A lidar mapping unit hangs from its own lid under a drone, and the lid also closes it to IP65.

Coordinates in mm, x from the middle, y toward the rear:
- Case rim: 138 wide, from y = -81 to 100. The front corners are cut off from (±34, -81) to (±69, -73).
- Ten M2.5 threads in the rim: (±64.5, -58), (±64.5, 10), (±64.5, 95.5), (±27, -76.5), (±27, 95.5). Raised pads there stop the lid 1 mm above the rim, on a foam gasket that is 1.5 mm when free.
- A dovetail rail lies on top, held from below by M3 screws at (±11, -61) and (±11, -17).
- The unit weighs 1.6 kg. Sag at the rail under its own weight: below 0.5 mm.
- Every gram flies. 150 a year.

Nothing here calls for a third dimension, so the lid is a flat sheet of aluminium 6061-T6, laser-cut to the rim's outline with 2 mm corners.

Sag sets the thickness. I take the unit's 16 N at the middle of a 129 mm square, simply supported at its edges: 0.0116 F a²/D, where D is 10,900 N·mm for 1.2 mm sheet. That gives 0.28 mm. The real rail spreads the load, so 1.2 mm is enough.

Ten 2.9 mm holes match the rim's threads and four 3.4 mm holes the rail's screws. The pads, not the sheet, set how far the gasket is squeezed, so tightening a screw hard does not bow the lid there. The four rail holes lie inside the sealed area, and need sealing washers under their screws. The sheet is too thin to tumble; its edges are brushed before anodising.

The part in CadQuery (millimetres):

```python
"""Lid."""

import cadquery as cq

SIDES = (-1, 1)
MOUNT_Y = -36
DOVETAIL_SCREWS = [(sx * 11, y) for sx in SIDES for y in (-25, 19)]
LID_T = 1.2
FACE_HALF = 34
FACET = 0.23
CASE_FRONT = -81
CASE_BACK = 100
BROW_Z = -15
CASE_ROWS = [(0, 69), (BROW_Z, 69), (-54, 63), (-72, 37)]  # height, half width
SIDE_SCREW_Y = -58
LID_SCREWS = [(sx * x, y) for sx in SIDES for x, y in ((64.5, SIDE_SCREW_Y), (64.5, 10), (64.5, 95.5), (27, -76.5), (27, 95.5))]


def both_sides(points):
    """A right half outline and its mirror image."""
    return points + [(-x, y) for x, y in points[::-1]]


def case_plan(half, front, back):
    return both_sides([(half, back), (half, front + (half - FACE_HALF) * FACET), (FACE_HALF, front)])


lid = (
    cq.Workplane("XY")
    .polyline(case_plan(CASE_ROWS[0][1], CASE_FRONT, CASE_BACK))
    .close()
    .extrude(LID_T)
    .edges("|Z")
    .fillet(2)
)
lid = lid.faces(">Z").workplane(origin=(0, 0, 0)).pushPoints(LID_SCREWS).hole(2.9)
lid = (
    lid.faces(">Z")
    .workplane(origin=(0, 0, 0))
    .pushPoints([(x, MOUNT_Y + y) for x, y in DOVETAIL_SCREWS])
    .hole(3.4)
)

result = lid
```
